This panel closes the sitter's side of a hollow, upholstered chair side, and holds the edge strips that carry the arm. Positions are x forward from the foot's middle and z up from the floor, in mm.

- Finished outline: rear (−91, 28), (−91, 220), (−189, 545), (−208, 700), blended R550 and R200; front R3100 about (3181, −240); top R780 about (115, −128); bottom z 28. Cloth takes the outer 1 mm.
- It lies on two steel posts, 30 wide: from (−13, 10) leaning back 13°, from (32, 10) leaning forward 5.5°.
- Post to finished face: 14, padding included.
- Through it pass 28 mm sockets at (−112, 440) and (−141, 566), and a pivot casting reaching 94 behind and below, 27 ahead and 28 above (66, 324).
- Curved edge strips must be held true while gluing, by 4.2 mm holes on a line 7 inside the outline. On that line the strips run: rear z 28 to 584, top x −171 to 74, front z 30 to 644 or, for a short one on the chair's other side, to 169. Their own holes lie 20 from each end, and midway too in those over 400 long.
- Arm push: 400 N sideways at z 670.
- 4,000 a year.

The panel must be flat, take glue and nails along its edge, and have many openings. CNC-routed plywood does that without tools. At 9 mm it leaves 5 mm for padding and cloth.

The arm push bends it most at its top screws, near z 479: 400 N × 191 mm = 76 N·m. Over a width of about 334 mm that is some 17 MPa, which plywood carries.

The outline runs 1 mm inside the finished side. The casting's opening has 3 mm of clearance all round, and the sockets get 36 mm holes, so neither has to line up exactly. Six 4.5 mm holes on the posts' centre lines take tapping screws.

Nine 4.2 mm holes follow the strips. Jig pins through them hold each strip by its own holes, so spring-back doesn't shift it while the glue sets. One of the nine serves a short front strip, so the same cheek fits either side of the chair.

The part in CadQuery (millimetres):

```python
"""Inner cheek: x is forward from the foot's middle, y up from the floor. Jig pins through its 4.2 mm holes hold each edge strip by its own holes while it is glued and nailed."""

from math import asin, cos, radians, sin
import cadquery as cq

PITCH = 560
SIDE_BOTTOM = 28
REAR_EDGE = [(-91, 0), (-91, 220, 550), (-189, 545, 200), (-208, 700)]
FRONT_CENTRE, FRONT_R = (3181, -240), 3100
ARCH_CENTRE, ARCH_R = (115, -128), 780
CLOTH = 1  # thickness of the cloth over the edge
CHEEK = 9
STRIP = 12
REAR_STRIP_TOP, FRONT_STRIP_TOP, TOP_STRIP_X = 584, 642, (-174, 74)
CLIP_D = 4.2
CLIP_END = 20
ANCHOR_T = 10
RAKE = 13
REAR_POST = (-13, -RAKE, 587)  # x at the foot, lean, length
FRONT_POST = (32, 5.5, 640)
CHEEK_SCREWS = (100, 190, 476)  # along each post
STUD_AT, STUD_PITCH = 441, 130  # back sockets along the rear post
SOCKET_D = 28
PIVOT = (66, 324)
BLOCK_R = 94
BLOCK_TOP = 28
BLOCK_FRONT = 25
TRIM_BOTTOM = 168


def on_post(post, along):
    """x and z of a point on a post's centre line."""
    x, lean, _ = post
    return x + along * sin(radians(lean)), ANCHOR_T + along * cos(radians(lean))


SOCKETS = [on_post(REAR_POST, STUD_AT + k * STUD_PITCH) for k in (0, 1)]
CHEEK_POINTS = [on_post(post, along) for post in (REAR_POST, FRONT_POST) for along in CHEEK_SCREWS]


def rounded(corners):
    """A polygon whose corners are (x, y) or (x, y, radius)."""
    outline = cq.Wire.makePolygon([cq.Vector(c[0], c[1], 0) for c in corners], close=True)
    for x, y, *radius in corners:
        if radius:
            corner = cq.selectors.NearestToPointSelector((x, y, 0)).filter(outline.Vertices())
            outline = outline.fillet2D(radius[0], corner)
    return outline


def fan(inset):
    """The outline behind the front edge, running on above and below."""
    return rounded(REAR_EDGE + [(300, 700), (300, 0)]).offset2D(-inset, "intersection")[0]


def disc(centre, r):
    return cq.Workplane("XY", origin=(*centre, 0)).circle(r).extrude(CHEEK)


def elevation(inset, below_arch):
    below = cq.Workplane("XY", origin=(0, SIDE_BOTTOM - PITCH, 0)).box(
        PITCH, PITCH, CHEEK, centered=(True, False, False)
    )
    return (
        cq.Workplane("XY", obj=fan(inset))
        .toPending()
        .extrude(CHEEK)
        .cut(disc(FRONT_CENTRE, FRONT_R + inset))
        .intersect(disc(ARCH_CENTRE, ARCH_R - below_arch))
        .cut(below)
    )


def block_outline(margin=0):
    r, front, top = BLOCK_R + margin, BLOCK_FRONT + margin, BLOCK_TOP + margin
    return rounded([(-r, top, 6 + margin), (-r, -r, r), (front - 14, -r, 14 + margin), (front, -66, 14 + margin),
                    (front, 0, 30), (front + 2, top, 3 + margin)])


def on_arch(x, inset):
    """A place on the arch."""
    angle = asin((x - ARCH_CENTRE[0]) / ARCH_R)
    r = ARCH_R - inset
    return cq.Vector(ARCH_CENTRE[0] + r * sin(angle), ARCH_CENTRE[1] + r * cos(angle), 0)


def on_front(z, inset):
    """A place on the front edge."""
    angle = asin((z - FRONT_CENTRE[1]) / FRONT_R)
    r = FRONT_R + inset
    return cq.Vector(FRONT_CENTRE[0] - r * cos(angle), FRONT_CENTRE[1] + r * sin(angle), 0)


def arc(on, start, end, inset):
    return cq.Edge.makeThreePointArc(*[on(at, inset) for at in (start, (start + end) / 2, end)])


def rear_path():
    window = cq.Solid.makeBox(PITCH, REAR_STRIP_TOP - SIDE_BOTTOM, 2, cq.Vector(-PITCH, SIDE_BOTTOM, -1))
    return cq.Wire.assembleEdges(fan(CLOTH + STRIP / 2).intersect(window).Edges())


def front_path(top=FRONT_STRIP_TOP):
    return arc(on_front, SIDE_BOTTOM + 1, top, CLOTH + STRIP / 2)


def top_path():
    return arc(on_arch, *TOP_STRIP_X, CLOTH + STRIP / 2)


def clip_points(path):
    """Near each end of a strip, and in the middle of a long one."""
    length = path.Length()
    along = [CLIP_END, *[length / 2] * (length > 400), length - CLIP_END]
    return [(p.x, p.y) for p in (path.positionAt(at / length) for at in along)]


def holes(points, d):
    return cq.Workplane("XY").pushPoints(points).circle(d / 2).extrude(CHEEK)


locators = [point for path in (rear_path(), top_path(), front_path()) for point in clip_points(path)]
locators += clip_points(front_path(TRIM_BOTTOM))[1:]

# open for the pivot block
opening = (
    cq.Workplane("XY", obj=block_outline(3).moved(cq.Location(cq.Vector(*PIVOT, 0))))
    .toPending()
    .extrude(CHEEK)
)

result = (
    elevation(CLOTH, CLOTH)
    .cut(opening)
    .cut(holes(SOCKETS, SOCKET_D + 8))
    .cut(holes(CHEEK_POINTS, 4.5))
    .cut(holes(locators, CLIP_D))
)
```
